- Carries the type marking on top of a model servo's plastic lid.
- Sits in a flat pocket of 10.8 × 16.3 mm, 0.35 mm deep, with inside corners of 0.2 mm radius.
- Must stay down when fingers, dust, grease and splashes pass over it, and its edge must not stand above the pocket's rim.
- Placed by hand as the last step, after the servo has passed its test; no curing time there.
- It carries no load.
- 50,000 a year.

Fingers lift a label by its edge, so the edge has to lie below the rim. Film 0.2 mm thick in a 0.35 mm pocket lies 0.15 mm deep.

PET film is chosen because it withstands grease and water better than paper. It is self-adhesive, so nothing has to cure after the test. A steel-rule die cuts the simple outline cheaply at this volume.

The label measures 10.6 × 16.1 mm, which leaves 0.1 mm all round for placing by hand. Its corners have a radius of 0.5 mm, larger than the pocket's 0.2 mm, so they cannot ride up in the pocket's corners.

The model, in build123d:

```python
"""Label."""

from build123d import *

ROOF_W = 18.4
FRAME_X = (1.8, 14.1)
FRAME_RIM = (0.75, 1.05)  # along and across the case
FRAME_R = 0.5
LABEL_T = 0.2
LABEL_PLAY = 0.1
LABEL = (FRAME_X[1] - FRAME_X[0] - 2 * FRAME_RIM[0], ROOF_W - 2 * FRAME_RIM[1])

with BuildPart() as label:
    with BuildSketch():
        RectangleRounded(LABEL[0] - 2 * LABEL_PLAY, LABEL[1] - 2 * LABEL_PLAY, FRAME_R)
    extrude(amount=LABEL_T)

result = label.part
```
